We need a closure for the open ends of the skid's main tube. The tube lies level near the floor, 200 mm wide, 150 high and 2352 long, with 6 mm walls and corners rounded to 12 outside. Its ends are cut square. In its floor, 96 mm from each end, is a 24 mm hole over the M20 thread of a levelling foot. The cap keeps dirt and feet out and carries no load.

Two things to keep in mind. The whole skid is a welded steel frame, and it is washed and then baked in an oven after the last weld, so air and water inside the tube must find a way out at the ends. And the joint must be reachable from outside, since nobody can get into the tube. 200 a year.

The cap only has to close a steel tube and survive the wash and the oven, so a flat plate of 4 mm S235, laser-cut and welded on, is enough. It is coated with the frame.

I make it 194 x 144, which is 3 mm inside the tube's outline all round. That puts its edge over the middle of the 6 mm wall and leaves a step where a fillet weld can lie. A full-size plate would leave the weld no corner. The corners are rounded to 9, so the step stays 3 wide round the bends.

A 6 mm hole lets hot air out in the oven and wash water out before it. It sits on the centre line, 11 above the cap's lower edge, which is 5 mm above the tube's inside floor at its lowest point. The 5 mm below it would hold back 188 x 2352 x 5 mm, or 2.2 litres, too much for the oven to dry. So the frame is washed and drained with its levelling feet out and their threads open, and that water runs off through the two holes in the tube's floor. The hole in the cap also tells the welder which edge goes down.

The model, in build123d:

```python
"""Spine cap. Smaller than its tube by a wall, for the weld."""

from build123d import *

FOOT_HEIGHT = 1290                      # the arm's foot above the floor
SKID = (50, 200)
TUBE_WALL = 6
SPINE_X, SPINE_WIDTH, SPINE_HALF = -450, 200, 1176
OUTRIGGER_Y, OUTRIGGER_WIDTH, OUTRIGGER_END = 885, 250, 1730
LEG = 150
LEG_X = (SPINE_X, 170)
LEG_Y = 480
TOP_BEAM = 120
TOP_PLATE = (660, 30)
TOP_REACH = 950
END_CAP = 4
LEG_TOP = FOOT_HEIGHT - TOP_PLATE[1] - TOP_BEAM
SIDE_Y = 300
SIDE_THICK = 8
STAND = (50, 3)
STAND_TOP = 680
SKID_HEIGHT = SKID[1] - SKID[0]
TUBES = {"Spine": (SPINE_WIDTH, SKID_HEIGHT, TUBE_WALL, 2 * SPINE_HALF),          # width, height, wall, length
         "Outrigger": (OUTRIGGER_WIDTH, SKID_HEIGHT, TUBE_WALL, OUTRIGGER_END - SPINE_X - SPINE_WIDTH / 2),
         "Tie": (LEG, SKID_HEIGHT, TUBE_WALL, 2 * OUTRIGGER_Y - OUTRIGGER_WIDTH),
         "Leg": (LEG, LEG, TUBE_WALL, LEG_TOP - SKID[1]),
         "Long top beam": (LEG, TOP_BEAM, TUBE_WALL, LEG_Y + LEG / 2 + TOP_REACH),
         "Short top beam": (LEG, TOP_BEAM, TUBE_WALL, 2 * LEG_Y + LEG),
         "Bearer": (LEG, TOP_BEAM, TUBE_WALL, LEG_X[1] - LEG_X[0] - LEG),
         "Conveyor stand": (STAND[0], *STAND, STAND_TOP - SKID[1]),
         "Conveyor rung": (STAND[0], *STAND, 2 * SIDE_Y),
         "End stop": (STAND[0], *STAND, 2 * (SIDE_Y + SIDE_THICK))}
name = "Spine"

width, height, wall, _ = TUBES[name]
with BuildPart() as cap:
    with BuildSketch():
        RectangleRounded(width - wall, height - wall, 1.5 * wall)
        with Locations((0, 14 - height / 2)):
            Circle(3, mode=Mode.SUBTRACT)       # vent and drain
    extrude(amount=END_CAP)

result = cap.part
```
